A serving robot's dishes stand inside an upright loop, open left and right. We need its outer skin. Datum: the loop's centre, x to the side, y to the rear, z up, in mm.

- The lining inside is bent round two centres at z ±82, with 186 outer radius, and ends at x ±168.
- Standoffs with M4 threads end 224 from the nearer centre, at x ±80: at the bottom, and 20° above horizontal at the upper centre, both front and rear.
- Below, 44 wide steel ears enter at x ±80. They rise at y ±60 and bend outward to y ±99.
- A control panel covers the upper rear and a face panel the upper front. Behind the control panel, on axes 37° above horizontal, button bodies need 50 openings at x ±45, 46 below the upper centre's line. Leads need 44 openings 14 above it. M4 rivet nuts sit on it at x ±112.
- No visible seam; hands push on it with 50 N. 200 robots a year.

At 622 × 458 mm and a few hundred a year, this is work for vacuum-forming: 3 mm ABS, routed, drilled and painted. The 3 mm are what forming leaves: drawn 171 mm deep, the sheet stretches to about 2.2 times its area, so it starts about 7 mm thick. The outside is crowned, 229 mm in radius at the middle and 221 at the sides. A one-piece loop would lock on its tool, so the skin is split at the middle plane, and each half draws off sideways. The joint is bonded to an ABS strap behind it, 30 mm wide and 1.5 mm thick, then filled and painted over.

Each half has a dish formed into its side. Its floor is routed out, and its wall stays as a lip, 20 mm deep, that laps the lining. The lip opens outward by 4°, which releases the tool and leaves a wedge for adhesive.

The openings for the control panel are repeated at the front, where the face panel hides them. One half turned round then fits the other side, so a single tool makes both. The ears get 64 mm holes, so the loop can be lowered over them. Three 5.5 mm holes take the standoffs' M4 screws. The open edge beside the lip is rounded for hands.

The model, in CadQuery:

```python
"""Loop shell. One of two halves. Their joint is filled and painted over; the body has no seam"""

import math
import cadquery as cq

WALL = 3  # formed ABS shells
GLUE = 0.2  # bond line
RIVET_HOLE = 6
LOOP_STRAIGHT = 164
LOOP_R, LOOP_SIDE_R, LOOP_HALF, LOOP_EDGE, OPENING_R = 229, 221, 171, 29, 183
LIP_R, LIP_DEPTH, LIP_DRAFT, LIP_EDGE = 188, 20, 4, 6  # the shell's rim turns in and laps the lining
EAR_HOLE, EAR_HOLE_Y, STOP_HOLE, PLUG_HOLE, PLUG_HOLE_UP = 64, 79, 50, 44, 14
RIB_X = 80
STAY_ANGLE = 20
CONSOLE_LEAN = 37
CONSOLE_R = 241
BUTTON_X = 45
BUTTON_UP = -46
CONSOLE_SCREW_X = 112
CLEARANCE = {3: 3.4, 4: 4.5, 5: 5.5, 6: 6.6, 8: 9}
FLIP = cq.Location((0, 0, 0), (1, 0, 0), 180)


def sin(degrees):
    return math.sin(math.radians(degrees))


def cos(degrees):
    return math.cos(math.radians(degrees))


def tan(degrees):
    return math.tan(math.radians(degrees))


def facing(angle, radius, z, lean=0):
    """A plane on the body's outside that looks outward, and upward by lean."""
    return cq.Plane((radius * sin(angle), -radius * cos(angle), z), (cos(angle), sin(angle), 0), (sin(angle) * cos(lean), -cos(angle) * cos(lean), sin(lean)))


def on_lining(x, side, z, radius=OPENING_R):
    """A plane in one of the loop's round ends that looks toward that end's centre; side is 1 at the rear."""
    centre = math.copysign(LOOP_STRAIGHT / 2, z)
    out = cq.Vector(0, side * math.sqrt(OPENING_R**2 - (z - centre) ** 2), z - centre).normalized()
    return cq.Plane(cq.Vector(x, 0, centre) + out * radius, cq.Vector(1, 0, 0), out * -1)


def looped(section):
    """A section swept round both ends and along both sides of the loop."""
    end = cq.Workplane("XY", origin=(0, 0, LOOP_STRAIGHT / 2)).placeSketch(section).revolve(180, (0, 0, 0), (1, 0, 0))
    side = cq.Workplane("XY", origin=(0, 0, -LOOP_STRAIGHT / 2)).placeSketch(section).extrude(LOOP_STRAIGHT)
    half = end.union(side)
    return half.union(half.rotate((0, 0, 0), (1, 0, 0), 180))


def half_loop_body(inset=0):
    """The loop's left half, with a dish in its side whose wall becomes the lip round the opening."""
    side, floor = LOOP_HALF - inset, LOOP_HALF - LIP_DEPTH - inset
    brim, foot = (LIP_R + inset / cos(LIP_DRAFT) - (LOOP_HALF - x) * tan(LIP_DRAFT) for x in (side, floor))
    top, edge = LOOP_R - inset, LOOP_EDGE - inset

    # where the rounded edge meets the crown
    x = side - edge
    for _ in range(10):
        slope = math.degrees(math.atan(2 * CROWN * x))
        x = side - edge + edge * sin(slope)
    y = top - CROWN * x**2

    # from the lip's corners to the ends of their fillets
    brim_cut = (LIP_EDGE - inset) * tan(45 - LIP_DRAFT / 2)
    foot_cut = (WALL + inset) * tan(45 - LIP_DRAFT / 2)

    section = (
        cq.Workplane("XY")
        .bezier([(0, top), (x / 2, top), (x, y)])
        .tangentArcPoint((side, y - edge * cos(slope)), relative=False)
        .lineTo(side, brim + brim_cut)
        .tangentArcPoint((side - brim_cut * cos(LIP_DRAFT), brim - brim_cut * sin(LIP_DRAFT)), relative=False)
        .lineTo(floor + foot_cut * cos(LIP_DRAFT), foot + foot_cut * sin(LIP_DRAFT))
        .tangentArcPoint((floor, foot - foot_cut), relative=False)
        .lineTo(floor, 0)
        .lineTo(0, 0)
        .close()
    )
    return looped(cq.Sketch().face(section.val()))


CONSOLE = cq.Location((0, 0, LOOP_STRAIGHT / 2)) * cq.Location(facing(180, CONSOLE_R * cos(CONSOLE_LEAN), CONSOLE_R * sin(CONSOLE_LEAN), CONSOLE_LEAN))
CROWN = (LOOP_R - LOOP_SIDE_R) / LOOP_HALF**2
CONSOLE_SEATS = [  # on the loop's crown, in the console's axes
    cq.Location(cq.Plane((x, 0, LOOP_R - CROWN * x**2 - CONSOLE_R), (1, 0, -2 * CROWN * x), (2 * CROWN * x, 0, 1))) for x in (CONSOLE_SCREW_X, -CONSOLE_SCREW_X)]
STAYS = [(side, LOOP_STRAIGHT / 2 + OPENING_R * sin(STAY_ANGLE)) for side in (1, -1)] + [(1, -LOOP_STRAIGHT / 2 - OPENING_R)]  # under the control panel and the face panel, and at the bottom
LOOP_OPENING_R = OPENING_R + WALL + GLUE
TURN_ROUND = cq.Location((0, 0, 0), (0, 0, 1), 180)
LOOP_FOOT = cq.Location((0, 0, -LOOP_STRAIGHT / 2 - LOOP_R - 1)) * FLIP
LOOP_HOLES = [  # place, diameter and depth. Front and rear are alike, so that one half serves both sides; the face panel hides what the front doesn't use
    *[(LOOP_FOOT * cq.Location((RIB_X, y, 0)), EAR_HOLE, 42) for y in (EAR_HOLE_Y, -EAR_HOLE_Y)],
    *[(cq.Location(on_lining(RIB_X, side, z, LOOP_R)) * FLIP, CLEARANCE[5], 8) for side, z in STAYS],
    *[hole for place, side, seat in ((CONSOLE, -1, CONSOLE_SEATS[1]), (TURN_ROUND * CONSOLE, 1, CONSOLE_SEATS[0])) for hole in (
        (place * cq.Location((side * BUTTON_X, BUTTON_UP, 0)), STOP_HOLE, 36),
        (place * cq.Location((side * BUTTON_X, PLUG_HOLE_UP, 0)), PLUG_HOLE, 24),
        (place * seat * cq.Location((0, 0, 1)), RIVET_HOLE, 6))]]

left = cq.Workplane("YZ", origin=(GLUE / 2, 0, 0)).rect(4 * LOOP_R, 4 * LOOP_R).extrude(LOOP_HALF)
opening = cq.Workplane("YZ").slot2D(LOOP_STRAIGHT + 2 * LOOP_OPENING_R, 2 * LOOP_OPENING_R, 90).extrude(2 * LOOP_HALF)
shell = half_loop_body().cut(half_loop_body(WALL)).intersect(left).cut(opening)
for place, d, depth in LOOP_HOLES:
    shell = shell.cut(cq.Workplane(cq.Plane(place)).circle(d / 2).extrude(-depth))

result = shell
```
